The mouth of a robot's face is drawn by two moving lines, jaw and upper lip, each about 50 mm wide and worked by its own micro servo. One piece should serve both, so four are wanted a year. Take the tip of the servo's spline as datum: the spline is 4.8 mm across and 3 mm long, with an M2 thread in its end. The line lies 41 mm ahead of the axis and is centred 17.8 mm back along the axis, on the servo's side, whose mounting reaches 13 mm forward. The jaw swings 15° and the lip 8° each way, on axes 26 mm apart. The servo peaks at 0.18 N m, indoors.

The line has to sit in front of the servo although the drive is at its side, so the piece is an arm with an off-centre crossbar. Powder-printed PA12 makes it in one, light enough for a small servo.

The hub is 10 mm across and 4.5 mm long. The spline enters it by 2.5 mm, and 2 mm is left under the M2 screw's head. In a plain bore as wide as the spline, 4.8 mm, the spline's teeth would have nothing to bite and only the screw's friction would carry the torque. So the bore is 4.5 mm: the screw draws the hub on, and the teeth press 0.15 mm deep into the nylon.

A 4.5 × 6 mm arm runs forward beside the servo to a bar 48 mm long and 6 mm square. The bar starts 38 mm ahead, 25 mm clear of the mounting. At 41 mm the peak torque is only 0.18 / 0.041 = 4.4 N, which bends the arm at about 6 MPa beside the hub. With 6 mm bars on axes 26 mm apart, jaw and lip don't meet.

CAD program (build123d, mm):

```python
"""Lip lever."""

import functools
import math
from types import SimpleNamespace as Sizes
from build123d import *

X = Vector(1, 0, 0)
Y = Vector(0, 1, 0)
O = Vector(0, 0, 0)
CLEAR = {2: 2.4, 2.5: 2.9, 3: 3.4, 4: 4.5, 5: 5.5, 6: 6.6, 8: 9}
MICRO = Sizes(length=22.8, width=12.2, axis=6.1, up=6.8, down=15.9, ears=32.3, ear_t=2.5, holes=27.8, collar=4, spline=4.8, spline_h=3)
HUB_D = 10
HUB_T = 4.5
HUB_BORE = 4.5  # the spline's teeth press 0.15 deep into it
LIP_REACH = 40
LIP_AT = Vector(4, -46, -40)
route_cards = {}  # for each piece: its turned profile, its shape before drilling, its holes and its threads


def piece(make):
    """Builds a piece once and keeps its route card."""
    built = {}

    @functools.wraps(make)
    def once(*sizes):
        global _card
        if repr(sizes) not in built:
            _card = Sizes(profile=None, blank=None, holes=[], threads=[])
            built[repr(sizes)] = part = make(*sizes)
            route_cards[id(part)] = _card
        return built[repr(sizes)]

    return once


def joined(runs):
    """The face inside runs of one point, two (a line) or three (an arc), joined by lines."""
    edges = []
    for run, following in zip(runs, runs[1:] + runs[:1]):
        if len(run) > 1:
            edges.append(Edge.make_three_point_arc(*run) if len(run) == 3 else Edge.make_line(*run))
        if (run[-1] - following[0]).length > 1e-6:
            edges.append(Edge.make_line(run[-1], following[0]))
    return Face(Wire(edges))


def corners(*points):
    """A polygon of (u, v); a third number rounds that corner, or chamfers it if negative."""
    spots, runs = [Vector(p[0], p[1]) for p in points], []
    for k, (point, spot) in enumerate(zip(points, spots)):
        size = point[2] if len(point) > 2 else 0
        back, ahead = (spots[k - 1] - spot).normalized(), (spots[(k + 1) % len(spots)] - spot).normalized()
        if size > 0:
            half = math.radians(back.get_angle(ahead)) / 2
            crown = spot + (back + ahead).normalized() * (size / math.sin(half) - size)
            runs.append([spot + back * (size / math.tan(half)), crown, spot + ahead * (size / math.tan(half))])
        else:
            runs.append([spot - back * size, spot - ahead * size] if size else [spot])
    return joined(runs)


def oblong(u0, u1, v0, v1, r=0):
    (u0, u1), (v0, v1) = sorted((u0, u1)), sorted((v0, v1))
    return corners((u0, v0, r), (u1, v0, r), (u1, v1, r), (u0, v1, r))


def pad(axis, outlines, start, end, mode=Mode.ADD):
    """Extrudes outlines along "x" (drawn in y, z), "y" (in x, z) or "z" (in x, y)."""
    low, high = sorted((start, end))
    plane = {"x": Plane.YZ.offset(low), "y": Plane.XZ.offset(-high), "z": Plane.XY.offset(low)}[axis]
    with BuildSketch(plane) as sketch:
        add(outlines)
    extrude(sketch.sketch, high - low, dir=plane.z_dir, mode=mode)


def aim(at, z, x=None):
    return Plane(at, x_dir=x, z_dir=z).location


MICRO_TOP = MICRO.up + MICRO.collar + MICRO.spline_h
HUB_TOP = MICRO_TOP + 2
LIP_SERVO = aim(O, X, -Y)


def servo_hub(place):
    """A hub that goes on a micro servo's spline."""
    with Locations(place * Pos(0, 0, HUB_TOP - HUB_T / 2)):
        Cylinder(HUB_D / 2, HUB_T)
        Cylinder(CLEAR[2] / 2, 2 * HUB_T, mode=Mode.SUBTRACT)
    with Locations(place * Pos(0, 0, MICRO_TOP - 2)):
        Cylinder(HUB_BORE / 2, 4, mode=Mode.SUBTRACT)


@piece
def make_lip_lever():
    """The jaw or the upper lip. The origin lies on the servo's axis, 13.8 mm behind the spline's tip; x points out to the tip, and -y forward."""
    with BuildPart() as lip:
        pad("x", oblong(-LIP_REACH, -3, -3, 3), HUB_TOP - HUB_T, HUB_TOP)
        pad("z", oblong(-24 - LIP_AT.X, 24 - LIP_AT.X, -LIP_REACH - 4, 2 - LIP_REACH, 3), -3, 3)
        servo_hub(LIP_SERVO)
    return lip.part


result = make_lip_lever()
```
